Top plate of a lifting drone's body; outdoors; 120 a year. Datum: body centre, x forward; points repeat in every quadrant. M5 bolts hold arm clamps under it at (207.2, 137.9), (246.6, 107.1), (167.8, 87.4) and (207.2, 56.6); at full thrust each clamp pushes inward along the plate with 5 kN. M4 screws reach pillars at (125, 66) and (75, 109), and leg blocks at (122, 145.6) and (136, 145.6). M3 screws reach standoffs at (204, 41) and (241, 41). Battery sockets take M3 at (140, ±11) and (-161, ±11) only. Grommets for 20 mm holes sit at (220, 14) and (238, 58). Wall tabs, 20 by 2, enter at (60, 156), (175, 156) and, turned, (254, 65). A pack guide 213.6 by 190.6, corner radius 4.8, passes through the middle. The canopy leaves 524 by 330, corners cut from (262, 110) to (211, 165).

The clamps load this plate in its own plane, so thin, strong sheet does the job. In 3 mm 7075, 5 kN shared by four M5 bolts presses on the holes with 5,000 / (4 × 5 × 3) = 83 MPa. The push must not buckle the 65.5 mm strips beside the opening either. With the arms at 52° to x, each strip carries 5 × cos 52° = 3.1 kN; between the pillars, 150 mm apart, it stands π² × 71,700 × (65.5 × 3³ / 12) / 150² = 4,600 N, even with its ends taken as hinged.

Everything is a through feature, so the plate is drilled and routed from one side and then anodised. The outline is 518 by 322 mm with 51 mm corner cuts, which fits inside the canopy and still leaves 8 mm of metal outside the outermost clamp bolt. The opening is 214 by 191 mm, 0.2 mm clear of the guide all round.

Screw holes are plain clearance: 5.5, 4.5 and 3.4 mm. The wall slots are 2.2 mm wide with round ends, as the cutter leaves them. Their end centres stand 20.2 mm apart, so a square 20 mm tab goes in without filing.

The model, in CadQuery:

```python
"""Deck."""

import math
import cadquery as cq

CLEAR = {3: 3.4, 4: 4.5, 5: 5.5, 6: 6.6}
ROTOR_XY = 600
ARM_Z = 630
ARM_ANGLE = 52
CORNERS = {"front left": (1, 1), "rear left": (-1, 1), "rear right": (-1, -1), "front right": (1, -1)}
PLATE_L, PLATE_W, PLATE_T, PLATE_CORNER, PLATE_R = 518, 322, 3, 51, 5
PLATE_GAP = 46
FLOOR_Z = ARM_Z - PLATE_GAP / 2  # top of the lower plate
DECK_Z = FLOOR_Z + PLATE_GAP + PLATE_T  # top of the deck
BAY_L, BAY_W, BAY_R = 214, 191, 5
WALL_T = 2
WALL_INSET = 5
SIDE_TABS = (-175, -60, 60, 175)
END_TABS = (-65, 65)
TAB_L = 20
TAB_PLAY = 0.2
SPACER_X = 125
SPACER_Y = 66
SIDE_SPACER_X, SIDE_SPACER_Y = 75, 109
SIDE_HOLE_X = 238
SIDE_HOLE_Y = 58
GROMMET_D = 20
WINDOWS = ((144, 34), (-165, 42))
SILL_T = 2
ROOT_X = -638
ROOT_SPAN = 64
CLAMP_BOLT_Y = 25
SKID_Y = 352
SPLAY = 20
LEG_X = 129
SLEEVE_D = 36
SOCKET_SCREW_X = 7
SOCKET_TOP_Y = 8
SKID_Z = SLEEVE_D / 2
SIN, COS = math.sin(math.radians(SPLAY)), math.cos(math.radians(SPLAY))
SOCKET_AT = (FLOOR_Z - SKID_Z) / COS
SOCKET_Y = SKID_Y - SOCKET_AT * SIN
BOARD_X = 208
STANDOFF_H = 15
BOARD_HOLES = [(x, y) for x in (-4, 33) for y in (-41, 41)]
POST_X = 12
POST_Y = 14
BOARD_Z = DECK_Z - PLATE_T - STANDOFF_H  # the boards hang under the deck
INLET_SCREW = (-4, 11)
FLIP = cq.Location((0, 0, 0), (1, 0, 0), 180)
ARMS = [cq.Location((sx * ROTOR_XY, sy * ROTOR_XY, ARM_Z), (0, 0, 1), sy * (90 - sx * (90 - ARM_ANGLE)))
        for sx, sy in CORNERS.values()]
ENDS = [cq.Location(), cq.Location((0, 0, 0), (0, 0, 1), 180)]
SOCKETS = [end * cq.Location((x, SOCKET_Y, FLOOR_Z)) for end in ENDS for x in (LEG_X, -LEG_X)]
BOARDS = [end * cq.Location((BOARD_X, 0, BOARD_Z)) * FLIP for end in ENDS]
POSTS = [end * cq.Location((BOARD_X + POST_X, y, BOARD_Z)) for end in ENDS for y in (-POST_Y, POST_Y)]  # plus, then minus of each board
BULKHEADS = [end * cq.Location((abs(x), 0, DECK_Z)) for end, (x, _) in zip(ENDS, WINDOWS)]
INLETS = [place * cq.Location((0, 0, SILL_T)) for place in BULKHEADS]


def four(x, y):
    """The corners of a centred rectangle."""
    return [(sx * x, sy * y) for sx, sy in CORNERS.values()]


def plan(place, x=0, y=0):
    """A place's local point, seen from above."""
    return (place * cq.Location((x, y, 0))).toTuple()[0][:2]


def socket_screws(y):
    return [plan(socket, x, y) for socket in SOCKETS for x in (-SOCKET_SCREW_X, SOCKET_SCREW_X)]


ROOT_BOLTS = [plan(arm, ROOT_X + x, y) for arm in ARMS for x, y in four(ROOT_SPAN / 2, CLAMP_BOLT_Y)]
INLET_SCREWS = [plan(place, INLET_SCREW[0], y * INLET_SCREW[1]) for place in INLETS for y in (1, -1)]
POST_HOLES = [plan(post) for post in POSTS]
END_SPACERS, SIDE_SPACERS = four(SPACER_X, SPACER_Y), four(SIDE_SPACER_X, SIDE_SPACER_Y)
SPACERS = END_SPACERS + SIDE_SPACERS
STANDOFFS = [plan(board, x, y) for board in BOARDS for x, y in BOARD_HOLES]
SIDE_SLOTS = [(x, s * (PLATE_W / 2 - WALL_INSET)) for s in (1, -1) for x in SIDE_TABS]
END_SLOTS = [(s * (PLATE_L / 2 - WALL_INSET), y) for s in (1, -1) for y in END_TABS]


def plate():
    """Outline, battery bay and the holes for arm clamps, pillars and wall tabs."""
    bay = (
        cq.Workplane("XY")
        .box(BAY_L, BAY_W, PLATE_T, centered=(True, True, False))
        .edges("|Z").fillet(BAY_R)
    )
    slot_w = WALL_T + TAB_PLAY
    slot_l = TAB_L + TAB_PLAY + slot_w
    return (
        cq.Workplane("XY")
        .box(PLATE_L, PLATE_W, PLATE_T, centered=(True, True, False))
        .edges("|Z").chamfer(PLATE_CORNER)
        .edges("|Z").fillet(PLATE_R)
        .cut(bay)
        .faces(">Z").workplane(origin=(0, 0, 0))
        .pushPoints(ROOT_BOLTS).hole(CLEAR[5])
        .pushPoints(SPACERS).hole(CLEAR[4])
        .pushPoints(SIDE_SLOTS).slot2D(slot_l, slot_w).cutBlind(-PLATE_T)
        .pushPoints(END_SLOTS).slot2D(slot_l, slot_w, 90).cutBlind(-PLATE_T)
    )


deck = (
    plate()
    .faces(">Z").workplane(origin=(0, 0, 0))
    .pushPoints(socket_screws(SOCKET_TOP_Y)).hole(CLEAR[4])
    .pushPoints(INLET_SCREWS + STANDOFFS).hole(CLEAR[3])
    .pushPoints(POST_HOLES + four(SIDE_HOLE_X, SIDE_HOLE_Y)).hole(GROMMET_D)
)

result = deck
```
